The rear lower suspension arm of an ATV has two parallel 25 mm tubes, 60 mm ahead and 60 mm behind its middle line. Its spring strut stands on a bracket 70 mm behind that line, beside the rear tube's centre, because a drive shaft passes through the middle. The bracket's foot measures 36.5 mm along the vehicle and 36 mm along the tubes. A part is needed on top of the tubes to carry the bracket and keep the rear tube from twisting. The strut's spring pushes with 4.8 kN at full bump. Left and right arms are mirror images; together they need ten pieces a year.

With the bracket 10 mm off the rear tube's centre, 4.8 kN twists that tube with 48 N m. The tube has a 3 mm wall and is welded to the arm's pivot tube, so it carries nearly all of this itself: 48 N m over a torsional section modulus of 2,040 mm³ is 24 N/mm² of shear, and it turns about 0.1° in the 90 mm between plate and pivot tube. A flat plate across both tubes bends too easily to pass more than about a twentieth of the twist to the front one. Its main work is to spread the bracket's load along the rear tube. So the plate misses the need to keep that tube from twisting; the tube's own wall does it. For the part to do it, a cross tube would have to be welded between the two tubes, under the plate. At 24 N/mm², against about 205 N/mm² at which S355 yields in shear, the arm is safe without one.

It is 3.04 mm S355 sheet, cut by laser and left flat. The rear edge lies 92 mm behind the middle line, just past the bracket's foot. The plate is 100 mm wide there and tapers to 40 mm at the front edge. That gives about 88 mm of weld length along the loaded rear tube and 43 mm along the front one.

The outline is symmetrical about its long axis, so the same piece turned over fits the other side. It also has a 28 mm hole between the tubes.

CAD program (CadQuery, mm):

```python
"""Rear gusset."""

import cadquery as cq

SHEET = 3.04

result = (
    cq.Workplane("XY")
    .polyline([(-68, -20), (92, -50), (92, 50), (-68, 20)])
    .close()
    .extrude(SHEET)
    .edges("|Z").edges("<X").fillet(4)
    .edges("|Z").edges(">X").fillet(6)
    .faces(">Z").workplane(origin=(-15, 0, SHEET))
    .hole(28)
)
```
